Design the plug that closes the top of a slim radio mast on an underwater vehicle. The mast is a tapered plastic tube with an antenna inside, and its bore must stay dry at 50 m (0.49 MPa).

From the mast's top face, which is 19 mm across, going down:
- an O-ring recess, 15.2 mm across and 1.6 mm deep, for a ring of 10 mm bore and 2 mm cord;
- a plain bore of 10.3 mm to 3.5 mm deep;
- a thread M10 × 1 to 13 mm deep, where the antenna ends.

The mast's side leans in by about 2° at the top. The plug should carry on that line without a step, leave no edge to catch weed or cut a hand, and not disturb the radio signal.

Acetal suits the signal and the water, and one short piece of rod makes the whole plug: stud first, then the point.

The stud is 11 mm long, so it stops 2 mm above the antenna. Its first 2 mm are a plain 10 mm neck, which centres in the mast's plain bore and backs the O-ring. A relief 2 mm wide and 8.5 mm across follows, so that the thread runs out cleanly and the shoulder seats flat. The flat shoulder closes the recess and squeezes the ring from 2 to 1.6 mm. Water fills the recess outside the ring, so outside pressure counts only to the ring's middle, 12 mm across: it adds about 0.49 × 113 mm² = 55 N in the same direction.

Above the face the plug is 15 mm high. An arc of 18 mm radius leaves the 19 mm edge within about a degree of the mast's own slope and closes to a blunt point. There are no flats or slots: the plug is turned in by its round side.

CAD program (CadQuery, mm):

```python
"""Mast tip."""

import cadquery as cq

SEAL_NECK = 2
FORE_TIP_D = 19
FORE_TIP_L = 15
FORE_TIP_R = 18
WHIP_THREAD = 10
TIP_STUD_L = 11

TIP_RELIEF = 2
TIP_RELIEF_DEPTH = 0.75

r = WHIP_THREAD / 2

result = (
    cq.Workplane("XZ")
    .moveTo(0, FORE_TIP_L)
    .radiusArc((FORE_TIP_D / 2, 0), FORE_TIP_R)
    .lineTo(r, 0)
    .lineTo(r, -SEAL_NECK)
    .lineTo(r - TIP_RELIEF_DEPTH, -SEAL_NECK)
    .lineTo(r - TIP_RELIEF_DEPTH, -SEAL_NECK - TIP_RELIEF)
    .lineTo(r, -SEAL_NECK - TIP_RELIEF)
    .lineTo(r, -TIP_STUD_L + TIP_RELIEF_DEPTH)
    .lineTo(r - TIP_RELIEF_DEPTH, -TIP_STUD_L)
    .lineTo(0, -TIP_STUD_L)
    .close()
    .revolve(360, (0, 0, 0), (0, 1, 0))
)
```
